This plate ties one end of a small ceiling winch's frame together and holds its gearmotor. Coordinates are from the rope's exit below: x to the front, y up.

- Drum axis at (−35, 125). Motor outside the plate: pilot 28 x 2 mm, three M6 threads on a 25 mm radius at 90°, 210° and 330°. Its gear case seats on the plate, and the motor beside it hangs 0.5 mm off.
- Inside, the sliding drum comes within 1.4 mm of the plate.
- Top beam: M5 threads at (3, 161) and (18, 161). Lower block: M5 at (−9, 12) and (4, 26).
- Three rods with M4 threads, 45.75 mm from the drum axis at 20°, 135° and 225°.
- The same blank must suit the frame's other end, where the ends of the box lid's M4 screws stand at (15, 65) and (15, 130).
- Room: x −78 to 28, y 2 to 168.5.
- Loads: 18 N·m from the motor; about 225 N down at the drum axis, half the rope's pull; 250 N fore and aft at y = −13.
- Light; 300 a year.

Drum and motor both come almost up to the plate, so no screw head may stand proud on either face. That sets the thickness: 6 mm takes countersunk M6 heads on the drum's side, and M5 and M4 heads on the motor's.

The outline is cut by laser from 6061 plate. It's broad round the drum axis and narrows to a 33 mm leg down to the lower block. There the side load gives 250 × 78 mm / (6 × 33² / 6) = 18 MPa. The front edge stays at x = 11 up to the upper lid screw and then steps out to 25 to cover the beam, so one blank serves both ends.

The laser's edge isn't true enough to centre a gearmotor, so the 28 mm pilot bore is milled. The motor's torque puts 18 / 0.025 / 3 = 240 N on each M6 screw, and the bore takes half the rope's pull.

The part in OpenSCAD (millimetres):

```openscad
// Motor plate.

$fn = 96;

SHEET_T = 1.5;
ROPE_D = 2.5;
BOX_H = 170;
BOX_SCREWS_Z = [65, 130];
PLATE_T = 6;
PLATE_BACK = -74;
PLATE_FRONT = 11;
BEAM_W = 25;
BEAM_H = 15;
BEAM_Y = 10.5;
BEAM_SCREW_PITCH = 15;
BLOCK_W = 30;
BLOCK_Y = -2;
BLOCK_Z = 4;      // it hangs 2.5 clear of the box's floor
BLOCK_SCREWS = [[-9, 12], [4, 26]];
DRUM_AT = [-35, 125];
ROPE_R = 40;
KEEPER_D = 8;      // three rods keep a slack rope in its groove
KEEPER_GAP = 0.5;
KEEPER_ANGLES = [20, 135, 225];
WINCH_PILOT_D = 28;
WINCH_SCREW_R = 25;
BEAM_Z = BOX_H - SHEET_T - BEAM_H / 2;
PLATE_TOP = BOX_H - 2;
eps = 0.01;

function unit(v) = v / norm(v);

// The arc that rounds corner p, between its neighbours a and b.
function arc(a, p, b, r) =
    let (
        u = unit(a - p),
        v = unit(b - p),
        half = acos(u * v) / 2,
        centre = p + unit(u + v) * r / sin(half),
        from = p + u * r / tan(half) - centre,
        start = atan2(from.y, from.x),
        sweep = (u.y * v.x - u.x * v.y > 0 ? 1 : -1) * (180 - 2 * half),
        steps = ceil($fn * abs(sweep) / 360)
    )
    [for (k = [0 : steps]) centre + r * [cos(start + sweep * k / steps), sin(start + sweep * k / steps)]];

// A face through corners [x, y, radius].
module outline(corners) {
    n = len(corners);
    xy = [for (c = corners) [c.x, c.y]];
    polygon([for (i = [0 : n - 1]) each arc(xy[(i + n - 1) % n], xy[i], xy[(i + 1) % n], corners[i][2])]);
}

// A countersunk hole that runs down from z = 0.
module countersunk(d, head_d, depth) {
    rotate_extrude()
        polygon([
            [0, -depth - eps],
            [d / 2, -depth - eps],
            [d / 2, -(head_d - d) / 2],
            [head_d / 2, 0],
            [head_d / 2, 1],
            [0, 1]
        ]);
}

BEAM_SCREWS = [for (side = [-1, 1]) [BEAM_Y + side * BEAM_SCREW_PITCH / 2, BEAM_Z]];
FRAME_SCREWS = concat(BEAM_SCREWS, BLOCK_SCREWS);
KEEPER_R = ROPE_R + (ROPE_D + KEEPER_D) / 2 + KEEPER_GAP;

// The outline that both ends' plates share. Here z = 0 is the inner face, and z points out of the frame.
// The front edge steps back to pass the lid's screws.
module winch_plate() {
    lip = BEAM_Y + BEAM_W / 2 + 2;
    step = BOX_SCREWS_Z[1] + 3;
    heel = BLOCK_Y - BLOCK_W / 2 - 5;
    linear_extrude(PLATE_T)
        outline([
            [heel, BLOCK_Z, 2],
            [PLATE_FRONT, BLOCK_Z, 2],
            [PLATE_FRONT, step, 6],
            [lip, step + lip - PLATE_FRONT, 6],
            [lip, PLATE_TOP, 2],
            [PLATE_BACK, PLATE_TOP, 10],
            [PLATE_BACK, DRUM_AT.y - ROPE_R, 10],
            [heel, DRUM_AT.y - 1.5 * ROPE_R, 20]
        ]);
}

difference() {
    winch_plate();

    translate(DRUM_AT) {
        translate([0, 0, -eps])
            cylinder(d = WINCH_PILOT_D, h = PLATE_T + 2 * eps);
        for (k = [0 : 2])
            rotate(90 + 120 * k)
                translate([WINCH_SCREW_R, 0, 0])
                    rotate([180, 0, 0])
                        countersunk(6.6, 13.44, PLATE_T);
        for (a = KEEPER_ANGLES)
            rotate(a)
                translate([KEEPER_R, 0, PLATE_T])
                    countersunk(4.5, 8.96, PLATE_T);
    }

    for (p = FRAME_SCREWS)
        translate([p.x, p.y, PLATE_T])
            countersunk(5.5, 11.2, PLATE_T);
}
```
